- Passes torque from a gearmotor shaft into the plastic drive wheel of a robotic mower.
- Datum: the shaft's Ø12 shoulder, measured outward in mm.
- Shaft: Ø10 with two flats 8 apart, from 0 to 24, then an M8 thread. A nut presses a washer of 16 outside diameter towards the shoulder, at 25.
- Wheel: PP-GF30, moulded round the insert. Its hub is Ø23.6 from 0 to 22 and joins a 3 mm web from 22 to 25.
- Torque: 6 N m peak, reversing at every turn of the mower. The wheel must not work loose, and the nut's clamping must not rest on plastic.
- Wet grass and fertiliser.
- 40,000 a year.

On the shaft's flats, 6 N m makes a peak pressure of about 42 MPa over 24 mm. Reversing, that would soon round out a plastic bore, so the bore is steel and the load spreads before it reaches the wheel.

The outside is a hexagon 17 mm across flats and 22 mm long. Its six faces bring the peak pressure on the plastic down to about 7 MPa. Its corners are rounded to R1 and leave 2 mm of hub around them. A round neck, 13.6 mm in diameter and 3 mm long, comes up through the web. Washer, insert and shoulder then clamp metal to metal, and the plastic cannot creep under the nut.

Every section is constant along the axis, with one step, so the part can be pressed from powder and sintered with its flatted bore finished. Stainless steel suits the wet. The bore has 0.05 mm of play on the shaft.

The model, in CadQuery:

```python
"""Wheel insert. z runs outward from the wheel's outer face, so the shaft's shoulder, the brief's 0, lies at z = -36."""

import math
import cadquery as cq

WEB_Z, HUB_Z = (-14, -11), -36  # from the wheel's outer face
SHAFT_END = (10, 8)
INSERT_HEX = 17
INSERT_NECK = 13.6
INSERT_PLAY = 0.05


def flatted(d, across, z0, z1):
    plan = cq.Workplane("XY").workplane(offset=z0)
    return plan.circle(d / 2).extrude(z1 - z0).intersect(plan.rect(across, 2 * d).extrude(z1 - z0))


def insert_hexagon(z0=HUB_Z, z1=WEB_Z[0]):
    return (
        cq.Workplane("XY")
        .workplane(offset=z0)
        .polygon(6, 2 * INSERT_HEX / math.sqrt(3))
        .extrude(z1 - z0)
        .edges("|Z")
        .fillet(1)
    )


def insert_blank():
    """The outside of the hub's insert: a hexagon, and a neck that comes up through the web to the washer."""
    neck = cq.Workplane("XY").workplane(offset=WEB_Z[0]).circle(INSERT_NECK / 2).extrude(WEB_Z[1] - WEB_Z[0])
    return insert_hexagon().union(neck)


def insert_bore(z0=HUB_Z, z1=WEB_Z[1]):
    return flatted(*(size + INSERT_PLAY for size in SHAFT_END), z0, z1)


result = insert_blank().cut(insert_bore())
```
